Please design the right-hand side arm of a ratchet strap's handle. Datum: spool axis, Y toward the grip, angles from Y toward Z.

- It turns on a 25 mm spool, its inner face 34.1 mm from the buckle's middle. At the grip, Y 203, that face must be 47 mm out.
- Cross rod: 5.5 mm spigot at Y 72, Z 4. Grip pin: 11.4 mm neck at Y 203, Z 0.
- Drive pawl: 3 mm plate, wing 32 mm long, sliding on the 10.8° ray, front edge at 21.7 to 31.2 mm radius.
- Holding pawl: 4 mm plate on the frame, pointing at the spool, wing 28.5 mm long, front edge at 21 mm. Seen from the arm, it lies at 200.8° at the end of a working stroke (don't touch it), at 177.5° when open (hold it out at 28 mm), and at -17.2° when shut (rest on it, and block its retreat within 4 mm).
- Anchor bolt's nut: 19 mm across flats, on the frame, reaching 41 mm from the buckle's middle. Seen from the arm, its axis lies at Y 101.2, Z -23.2 when shut (keep clear of it).

The hand pulls 500 N on the whole handle. Outdoors; 200,000 a year.

All the arm's jobs lie in one outline, so it is a single stamping: 3 mm C45, hardened to 42 HRC, zinc plated and straight afterwards baked at about 200 °C, since hydrogen from the plating can crack steel this hard. The hand's load is modest, but the pawl slot and the lug leave narrow places near the hub; I estimate about 770 MPa there, against a yield of some 1,180 MPa, to be tested.

Round the hub a cam stands at 28 mm radius and falls evenly to 19.5 mm between 177° and 199°. So it is below the holding pawl at the end of a stroke, and lifts it only on the way to open. On the lower edge, a straight face shuts against that pawl's wing; the lug beyond it starts at 51.5 mm, 2 mm behind the wing. From the lug the edge rises to a waist at Y 97, which clears the nut's corners by over 2.5 mm.

The drive pawl's slot is 3.6 mm wide and runs from 19.5 to 63.5 mm, enough for wing and travel. Between Y 95 and 155 a shallow crank takes the arm 12.9 mm outward, clear of every hole.

CAD program (CadQuery, mm):

```python
"""Right arm."""

from math import atan2, cos, radians, sin, sqrt, tan
import cadquery as cq

T = 3
PLAY = 0.3                              # on each side of a wheel, a pawl and the spool
SLOT_W = T + 2 * PLAY
SPOOL_D = 25
WHEEL_T = 4.5
CLEAR_W = 52                            # takes 50 mm webbing
SHUT_ANGLE = 199
HOLD_ANGLE, HOLD_T = 171, 4             # thicker than the other sheets, as its noses carry the lashing from the teeth to the cheeks
HANDLE_L = 203
HUB_TOP, HUB_R, ARM_END_R = 25.5, 19.5, 10.5
CAM_R, CAM_START, CAM_TOP, CAM_END = 28, 136, 177, 199                  # one even ramp lifts the holding pawl in release, only beyond the stop
LUG_R, LUG_TIP, WAIST = 51.5, (50, -24), (97, -9.5)
CRANK_Y, CRANK_R = (95, 155), 10
BRACE_AT = (72, 4)
BRACE_END_D = 5.5
GRIP_NECK_D = 11.4                      # fills a hole that the pin's knurl can pass
RIVET_PLAY = 0.2
GRIP_L = 94
DRIVE_ANGLE, DRIVE_SLOT = 10.8, (19.5, 63.5)
BORE_D = SPOOL_D + 2 * PLAY
CHEEK_X = CLEAR_W / 2
WHEEL_X = CHEEK_X + T + PLAY
ARM_X = WHEEL_X + WHEEL_T + PLAY


def polar(r, angle, side=0):
    """The point at radius r that lies `side` beside the ray at this angle."""
    a, along = radians(angle), sqrt(r * r - side * side)
    return (along * cos(a) - side * sin(a), along * sin(a) + side * cos(a))


def round_corners(sketch, points, radius):
    for x, y in points:
        corner = cq.selectors.NearestToPointSelector((x, y, 0))
        sketch = sketch.reset().vertices(corner).fillet(radius)
    return sketch.reset()


def arm_profile():
    """Seen along the spool. The edge before the lug shuts onto the holding pawl's wing."""
    top, end = (0, HUB_TOP), [(HANDLE_L, -ARM_END_R), (HANDLE_L, ARM_END_R)]
    cam = [polar(CAM_R, CAM_START), polar(CAM_R, CAM_TOP), polar(HUB_R, CAM_END)]
    edge = [polar(r, DRIVE_ANGLE + HOLD_ANGLE - SHUT_ANGLE, HOLD_T / 2) for r in (HUB_R, LUG_R)]
    outline = (
        cq.Workplane("XY")
        .moveTo(*cam[1])
        .threePointArc(polar(CAM_R, (CAM_START + CAM_TOP) / 2), cam[0])
        .tangentArcPoint(top, relative=False)
        .lineTo(*end[1])
        .threePointArc((HANDLE_L + ARM_END_R, 0), end[0])
        .lineTo(*WAIST)
        .lineTo(*LUG_TIP)
        .lineTo(*edge[1])
        .lineTo(*edge[0])
        .threePointArc((0, -HUB_R), cam[2])
        .threePointArc(polar((CAM_R + HUB_R) / 2, (CAM_TOP + CAM_END) / 2), cam[1])
        .close()
    )
    arm = cq.Sketch().face(outline.val())
    arm = round_corners(arm, [WAIST], 30)
    arm = round_corners(arm, cam[1:], 3)
    arm = round_corners(arm, edge[:1], 2)
    arm = round_corners(arm, [edge[1], LUG_TIP], 0.9)
    for at, d in (((0, 0), BORE_D), (BRACE_AT, BRACE_END_D + RIVET_PLAY), ((HANDLE_L, 0), GRIP_NECK_D + RIVET_PLAY)):
        arm = arm.push([at]).circle(d / 2, mode="s").reset()
    return arm


def crank_profile():
    """The section of the cranked sheet, seen from above."""
    bend = atan2(GRIP_L / 2 - ARM_X, CRANK_Y[1] - CRANK_Y[0])
    shift = T * tan(bend / 2)
    inner = [(GRIP_L / 2, CRANK_Y[1]), (ARM_X, CRANK_Y[0])]
    outer = [(x + T, y - shift) for x, y in inner]
    far, near = HANDLE_L + 2 * ARM_END_R, -2 * CAM_R
    points = [
        (GRIP_L / 2, far), *inner, (ARM_X, near),
        (ARM_X + T, near), *reversed(outer), (GRIP_L / 2 + T, far),
    ]
    crank = cq.Sketch().polygon(points + points[:1])
    crank = round_corners(crank, [inner[0], outer[1]], CRANK_R)
    return round_corners(crank, [outer[0], inner[1]], CRANK_R + T)


pawl_slot = (
    cq.Workplane("YZ", origin=(ARM_X, 0, 0))
    .transformed(rotate=(0, 0, DRIVE_ANGLE))
    .center(sum(DRIVE_SLOT) / 2, 0)
    .rect(DRIVE_SLOT[1] - DRIVE_SLOT[0], SLOT_W)
    .extrude(GRIP_L / 2)
    .edges("|X")
    .fillet(1)
)

crank = (
    cq.Workplane("XY", origin=(0, 0, -2 * CAM_R))
    .placeSketch(crank_profile())
    .extrude(4 * CAM_R)
)

arm = (
    cq.Workplane("YZ", origin=(ARM_X, 0, 0))
    .placeSketch(arm_profile())
    .extrude(GRIP_L / 2)
    .cut(pawl_slot)
    .intersect(crank)
)

result = arm
```
